Twelve small rollers keep each robot's trolleys in line on their rail. Every roller needs something to hold it 40 mm off its mounting face, and one design should serve all twelve.

An M8 screw runs through roller and your piece into the mounting plate, tightened to 6 kN. The roller is 32 across and 12 wide. Its fixed steel core has an 8 mm bore and is 13.2 across; everything outside the core turns, and must not be touched. For eight of them the plate has a slot, 8.2 wide and 11.2 long; for the other four, an M8 thread.

A side push on the robot puts 160 N across one roller, at mid-width, 46 mm from the mounting face. The place is open to water and coal dust. That makes 1,200 a year.

A plain sleeve, clamped by the screw, does this. It's 40 long and 16 across, with an 8.5 bore. The last 2 mm are turned down to 12, so that the end bears on the 13.2 core and stays clear of the turning part.

160 N at 46 mm bends the foot with 7.4 N m. On the foot's whole face, 15 by 9.5 after the chamfers, that is 26 MPa. The screw presses the same face with 57 MPa, so it doesn't lift. A slot leaves less to stand on: with the screw at the slot's end, 88 of the face's 106 mm² bear. A push along the slot then takes up to 32 MPa off the edge away from it, where the screw presses with 41 MPa, so that foot doesn't lift either. The small end is the tight spot: 6 kN on its 24 mm² is 250 MPa, which cold-drawn 11SMnPb30 carries.

At 1,200 a year it suits bar turning, with drilling and parting off in one chucking, and this steel breaks its chips short. Zinc plating keeps off rust.

The part in build123d (millimetres):

```python
"""Roller post."""

from build123d import *

POST_L = 40


def outline(points, plane=Plane.XY, r=0):
    """A polygon; a third number on a point, or r, rounds that corner."""
    with BuildSketch(plane) as sketch:
        with BuildLine():
            Polyline(*[p[:2] for p in points], close=True)
        make_face()
        radii = [p[2] if len(p) > 2 else r for p in points]
        for radius in sorted(set(radii) - {0}):
            places = [Vector(p[:2]) for p, size in zip(points, radii) if size == radius]
            fillet([corner for corner in sketch.vertices() if any((Vector(corner) - at).length < 0.001 for at in places)], radius)
    return sketch.sketch


def half_section(points, edge=0.5):
    """A turned piece's section from (diameter, z) points, counter-clockwise; outside corners get a lead-in chamfer."""
    ring, section = [Vector(p[0] / 2, p[1]) for p in points], []
    for k, p in enumerate(ring):
        before, after = p - ring[k - 1], ring[(k + 1) % len(ring)] - p
        size = points[k][2] if len(points[k]) > 2 else edge
        square = abs(before.normalized().dot(after.normalized())) < 0.2 and before.cross(after).Z > 0
        if size and square and p.X > 0 and min(before.length, after.length) > 2.1 * size:
            section += [p - before.normalized() * size, p + after.normalized() * size]
        else:
            section.append(p)
    return outline([(p.X, p.Y) for p in section], Plane.XZ)


def stepped(*steps, bore=0, edge=0.5):
    """The section of a shaft or sleeve from (diameter, from z, to z) steps."""
    outside = [point for d, z0, z1 in steps for point in ((d, z0), (d, z1))]
    return half_section([(bore, steps[0][1]), *outside, (bore, steps[-1][2])], edge)


with BuildPart() as post:
    revolve(stepped((16, 0, POST_L - 2), (12, POST_L - 2, POST_L), bore=8.5))

result = post.part
```
